The transformer room of our container substation needs an inner skin on its rear wall, over 60 mm of rock wool. Seen from inside, measure x from the left partition and z from the floor.

The right partition is at x = 1,820 and the ceiling at z = 2,371.5. The top rail's face begins at z = 2,333, flush with the back of the skin.

An air intake with a bore of 850 × 570 is centred at x = 925, z = 350. The frame of its insect screen is held by four 4.8 mm tapping screws: 297.5 above and below that centre, and 437.5 to either side. An exhaust duct, 853 × 328 outside, passes through at x = 1,020, z = 2,150.

The skin goes in after the shell has been primed, through a doorway 2,920 wide and 2,333 high. Warm, sometimes damp air passes it. It carries only the screen. One per unit, 120 a year.

Once the skin is in place, nobody can paint its back, which lies against the wool. So it is galvanised sheet, 1.5 thick, and only its face is painted with the shell.

One laser-cut sheet, 1,814 × 2,366.5, covers the wall without a seam. It is taller than the doorway, but leaned over by 20° it stands only 2,366.5 × cos 20° = 2,224 high and passes. Its upper edge laps the top rail by 33.5, which gives room for stitch welds; the lower edge is welded to the floor.

The intake opening equals the bore, 850 × 570, so the sheet adds no step to the air's way. The upper opening, 859 × 334, is cut 3 clear of the duct all round, and leaves a strip of 49.5 above it. Four 3.8 pilot holes take the screen's screws.

The sheet stops 3 short of each partition and 5 short of the ceiling. At the full 1,820 × 2,371.5 it would have no play and would jam as it is swung up, and the duct would jam in an opening of its own size, 853 × 328. Sealant closes the gaps.

The part in build123d (millimetres):

```python
"""Bay liner, drawn as seen from outside: x = 0 is the intake's middle (925 from the left partition inside), z = 0 the floor."""

from build123d import *

BACK = (0, 1, 0)
CUT = Mode.SUBTRACT


def row(count, pitch, middle=0):
    return [middle + (i - (count - 1) / 2) * pitch for i in range(count)]


def span(size, middle=0):
    return (middle - size / 2, middle + size / 2)


PILOT = 3.8
HEIGHT = 2591
TIMBER_H = 100
BASE_H = 140
RAIL = 100
CORNER_H = 118
FLOOR = TIMBER_H + BASE_H
HEAD = TIMBER_H + HEIGHT - CORNER_H  # underside of the top frame
ROOF = HEAD + RAIL
BAY_X = 2035
LINER = 1.5
MV_WALL_X, LV_WALL_X = 1110, 2930  # the partitions' faces toward the transformer
BOW_H = 60
CEILING = ROOF - BOW_H - LINER
ROOM_H = CEILING - FLOOR
INTAKE_W, INTAKE_H, INTAKE_Z = 850, 570, 590
OUTLET_H, OUTLET_Z = 325, 2390
BEAD_W = 25
BOX_X = 2130
PLAY, TOP_PLAY = 3, 5  # at each side and round the duct; under the ceiling


def block(xs, ys, zs, mode=Mode.ADD):
    with Locations([(min(xs), min(ys), min(zs))]):
        Box(*(abs(b - a) for a, b in (xs, ys, zs)), align=Align.MIN, mode=mode)


def bosses(d, places, way, length, mode=Mode.ADD):
    with Locations([facing(p, way) for p in places]):
        Cylinder(d / 2, length, align=(Align.CENTER, Align.CENTER, Align.MIN), mode=mode)


def holes(d, places, way, depth):
    bosses(d, places, way, depth, CUT)


def facing(at, way):
    """The place at a point, with its z axis along a way."""
    return Plane(origin=at, z_dir=way).location


def rear_openings(middle_z, rim=0, gap=0):
    """Cuts the air intake, here without a rim, and the outlet, with a gap round its duct, out of the bay's rear wall, as seen from outside."""
    for x, z, high, wall in ((0, INTAKE_Z, INTAKE_H, rim), (BAY_X - BOX_X, OUTLET_Z, OUTLET_H, LINER + gap)):
        block(span(INTAKE_W + 2 * wall, x), span(2 * RAIL), span(high + 2 * wall, z - middle_z), CUT)


def bead_screws(wide, high):
    """Where the bead round an opening is screwed on."""
    return [(0, z) for z in row(2, high + BEAD_W)] + [(x, 0) for x in row(2, wide + BEAD_W)]


with BuildPart() as p:
    block((BAY_X - LV_WALL_X + PLAY, BAY_X - MV_WALL_X - PLAY), span(LINER), (0, ROOM_H - TOP_PLAY))
    rear_openings(FLOOR, gap=PLAY)
    holes(PILOT, [(x, -LINER, z + INTAKE_Z - FLOOR) for x, z in bead_screws(INTAKE_W, INTAKE_H)], BACK, 2 * LINER)

result = p.part
```
